A 2 mm plate with a 7.15 mm slot slides along the outer face of a 0.8 mm stainless web, and this part guides it and keeps it there. The web's hole is 5.1 mm. Between the plate and the part's outer end go a 0.3 mm shim and a wave washer, both 7.2 mm inside and 10 mm outside; the washer gives 12 N at a height of 0.35 mm and is 0.65 mm high when free. Outside, there is a channel 19.5 mm wide and 7.2 mm deep from the web; inside, a switch passes 1.5 mm from the sheet. Expect 190 N across the part and up to 570 N of pull. The yearly need is 160,000, eight to a product.

The washer's push depends on one length, from the web to the underside of the head: 2 + 0.3 + 0.35 = 2.65 mm. The washer gains about 40 N per millimetre, so an error of 0.05 mm changes its 12 N by 2 N. That length is the one held closely. A shoulder seated on the web fixes it, however hard the tail is set.

The shoulder is 7 mm across, for 0.15 mm of play in the slot. The head is 10 mm across, to cover the washers, and 2.5 mm thick, so it ends 5.15 mm from the web, inside the channel.

The tail is 5 mm with a 2.6 mm bore, so it rolls over easily to a 7 mm flange, 0.6 mm high, clear of the switch. Its 14.3 mm² carries 570 N at 40 MPa. Cold heading in C10C forms every step without cutting, and zinc plating follows.

The model, in FreeCAD:

```python
"""Shoulder rivet."""

import FreeCAD as App
import Part
from FreeCAD import Vector

RAIL_T = 0.8
WEB_HOLE = 5.1
PLATE_T = 2
RIVET_PLAY, EDGE_RADIUS = 0.1, 0.3
SHIM_T = 0.3
WAVE_HEIGHT = 0.35
HEAD, SHOULDER = (10, 2.5), (7, PLATE_T + SHIM_T + WAVE_HEIGHT)
TAIL_D, TAIL_HEAD, TAIL_BORE = WEB_HOLE - RIVET_PLAY, (7, 0.6), (2.6, 1.5)


def circles_at(shape, z):
    return [e for e in shape.Edges if abs(e.CenterOfMass.z - z) < 1e-4]


head = Part.makeCylinder(HEAD[0] / 2, HEAD[1], Vector(0, 0, SHOULDER[1]))
head = head.makeFillet(2 * EDGE_RADIUS, circles_at(head, SHOULDER[1] + HEAD[1]))
head = head.makeFillet(EDGE_RADIUS, circles_at(head, SHOULDER[1]))

shoulder = Part.makeCylinder(SHOULDER[0] / 2, SHOULDER[1])
tail = Part.makeCylinder(TAIL_D / 2, RAIL_T, Vector(0, 0, -RAIL_T))
SHOULDER_RIVET = head.fuse(shoulder).fuse(tail)

bottom = -RAIL_T - TAIL_HEAD[1]
tail_head = Part.makeCylinder(TAIL_HEAD[0] / 2, TAIL_HEAD[1], Vector(0, 0, bottom))
bore = Part.makeCylinder(TAIL_BORE[0] / 2, TAIL_BORE[1], Vector(0, 0, bottom))
result = SHOULDER_RIVET.fuse(tail_head).cut(bore).removeSplitter()
result = result.makeFillet(EDGE_RADIUS, circles_at(result, bottom))

Part.show(result)
```
